A slot sensor has to be held over the edge of a small round motor on a moving robot head, so that a vane on the motor's spindle passes through its slot. The datum is the motor's top face on the spindle axis, x toward the sensor: the motor is 36 mm across and has two M2 threads, 5.5 mm deep, at (11.6, ±3); the sensor's foot is 2 mm thick and 12 mm wide with holes for M2 screws at (21.8, ±3.5), its body starts at x = 12.5, and its 2.8 mm slot begins 2.3 mm above its underside; the vane runs 9.3 to 10.1 mm up, with a hub of 6.25 mm radius turning below it. Make 200 a year, as light as is practical.

The vane's height decides this part. A block 6 mm high puts the slot from 8.3 to 11.1 mm, with 1 mm free above and below the vane.

It is milled from 6061 and faced to thickness, which holds that height well. The block runs from x = 8.5 to 24.5 and is 12 mm wide, like the sensor's foot. Its inner end stays 2.25 mm clear of the turning hub. The outer end overhangs the motor, so the sensor's screws need their threads in the block itself; these go right through.

The sensor's body partly covers the two screws that hold the block, so their heads must lie below the surface. The counterbores are 2.2 mm deep for heads 2 mm high. With 3.8 mm left beneath, an M2 × 8 screw enters the motor by 4.2 mm of its 5.5 mm.

CAD program (build123d, mm):

```python
"""Sensor block."""

from build123d import *

CLEAR = {2: 2.4, 2.5: 2.9, 3: 3.4, 4: 4.5, 5: 5.5, 6: 6.6, 8: 9}
COUNTERBORE = {2: (4.3, 2.2), 2.5: (5, 2.7), 3: (6, 3.2), 5: (9.5, 5.5), 6: (11, 6.5), 8: (14, 8.5)}  # diameter, depth, for ISO 4762
SIDES = (1, -1)
HIGH = (Align.CENTER, Align.CENTER, Align.MAX)
HEAD_BLOCK_FROM = 8.5
HEAD_BLOCK = (16, 12, 6)
HEAD_BLOCK_SCREWS, HEAD_SENSOR_SCREWS = [(11.6, 3 * s) for s in SIDES], [(21.8, 3.5 * s) for s in SIDES]


def drilled(d, depth):
    """A hole that goes only inward from each current location."""
    Cylinder(d / 2, depth, align=HIGH, mode=Mode.SUBTRACT)


def sunk(d, through):
    """A clearance hole with a counterbore for a cap screw."""
    drilled(CLEAR[d], through)
    drilled(*COUNTERBORE[d])


def on(z, points):
    return Locations(*[(x, y, z) for x, y in points])


def sensor_block_outline():
    with BuildSketch() as plan:
        with Locations((HEAD_BLOCK_FROM + HEAD_BLOCK[0] / 2, 0)):
            RectangleRounded(HEAD_BLOCK[0], HEAD_BLOCK[1], 1)
    return plan.sketch


outline = sensor_block_outline()
with BuildPart() as block:
    extrude(outline, HEAD_BLOCK[2])
    with on(HEAD_BLOCK[2], HEAD_BLOCK_SCREWS):
        sunk(2, HEAD_BLOCK[2])
    with on(HEAD_BLOCK[2], HEAD_SENSOR_SCREWS):
        drilled(2, HEAD_BLOCK[2])

result = block.part
```
